Each of three planets in a gearbox turns on an overhung pin, so 4,500 pins a year are needed. The pin is pressed into a 12 H6 hole through a 14 mm thick steel carrier; the carrier's rear face is the datum. The planet occupies 1.3 to 17.3 and runs on 28 loose needles, 1.5 x 15.8 mm, that roll directly on the pin. Hardened 12 x 18 x 1.2 washers lie at both its ends, and a 12 x 1 shaft circlip closes the stack from 18.6. A fixed cover stands at 26. The load is 1,775 N steady and 3,550 N in a rare stop, in either direction, at the planet's middle. The planet should stay square to its mating gears under the steady load.

Needles roll on this surface, so it must be hard and ground: 100Cr6, turned and grooved soft, hardened through, then plunge-ground with one shaped wheel.

The stop load bends the pin at the carrier face to 3,550 x 9.3/(π x 12³/32) = 195 MPa, which is low for this steel. Stiffness matters more than strength, as a bent pin tilts the planet. The raceway is therefore tapered, 0.015 mm thinner in diameter at the carrier end. Under load the far end gives way, and its larger diameter makes that up, whichever way the torque acts.

The seat is 12.035 mm, 0.035 tight in its hole over the full 14 mm, with a 0.5 mm lead chamfer. The circlip groove is 11.5 mm in diameter, and 1.2 mm of pin stands beyond it to back the ring. The end at 20.9 clears the cover by 5 mm.

CAD program (CadQuery, mm):

```python
"""Planet pin. Pressed in until it is flush with the carrier's front.

The carrier's rear face is at z = 56, and +Z runs from it toward the cover. Names that end in _AT are stations on Z.
"""

import cadquery as cq

LEAD = 0.5  # lead-in chamfer of shaft ends, spigots and seats
MOUTH = 0.3  # countersinks and small chamfers
PIN_FIT = 0.035
CARRIER_BEARING_WIDTH = 13  # 6006-2RS C4
PIN_CLIP_D, PIN_CLIP_GROOVE, PIN_CLIP_SLOT = 12, 11.5, 1.1  # DIN 471; groove and slot: diameter and width of its groove
WASHER_T = 1.2  # hardened support washer, form S
PLANET_W = 16
CARRIER_BEARING_AT = 28
SHOULDER_AT = CARRIER_BEARING_AT + CARRIER_BEARING_WIDTH
CARRIER_AT = SHOULDER_AT + 1
CARRIER_T = 14
CARRIER_BACK_AT = CARRIER_AT + CARRIER_T
PIN_HOLE_D, PIN_END = PIN_CLIP_D, 1.2  # PIN_END stands beyond the circlip's groove
PIN_D = PIN_HOLE_D + PIN_FIT
PIN_TAPER = 0.015  # lead correction: the raceway is thinner at the carrier, so a bent pin keeps its planet square, either way round
PLANET_PLAY = 0.1  # to each washer
PLANET_AT = CARRIER_BACK_AT + WASHER_T + PLANET_PLAY
PLANET_END_AT = PLANET_AT + PLANET_W
REAR_WASHER_AT = PLANET_END_AT + PLANET_PLAY
PIN_CLIP_AT = REAR_WASHER_AT + WASHER_T
PIN_END_AT = PIN_CLIP_AT + PIN_CLIP_SLOT + PIN_END

pin = (
    cq.Workplane("XZ")
    .polyline([
        (0, CARRIER_AT),
        (PIN_D / 2, CARRIER_AT),
        (PIN_D / 2, CARRIER_BACK_AT),
        ((PIN_D - PIN_TAPER) / 2, PLANET_AT),
        (PIN_D / 2, PLANET_END_AT),
        (PIN_D / 2, PIN_END_AT),
        (0, PIN_END_AT),
    ])
    .close()
    .revolve(360, (0, 0), (0, 1))
    .faces("<Z").edges().chamfer(LEAD)
    .faces(">Z").edges().chamfer(MOUTH)
)

groove = (
    cq.Workplane("XY", origin=(0, 0, PIN_CLIP_AT))
    .circle(PIN_D)
    .circle(PIN_CLIP_GROOVE / 2)
    .extrude(PIN_CLIP_SLOT)
)

result = pin.cut(groove)
```
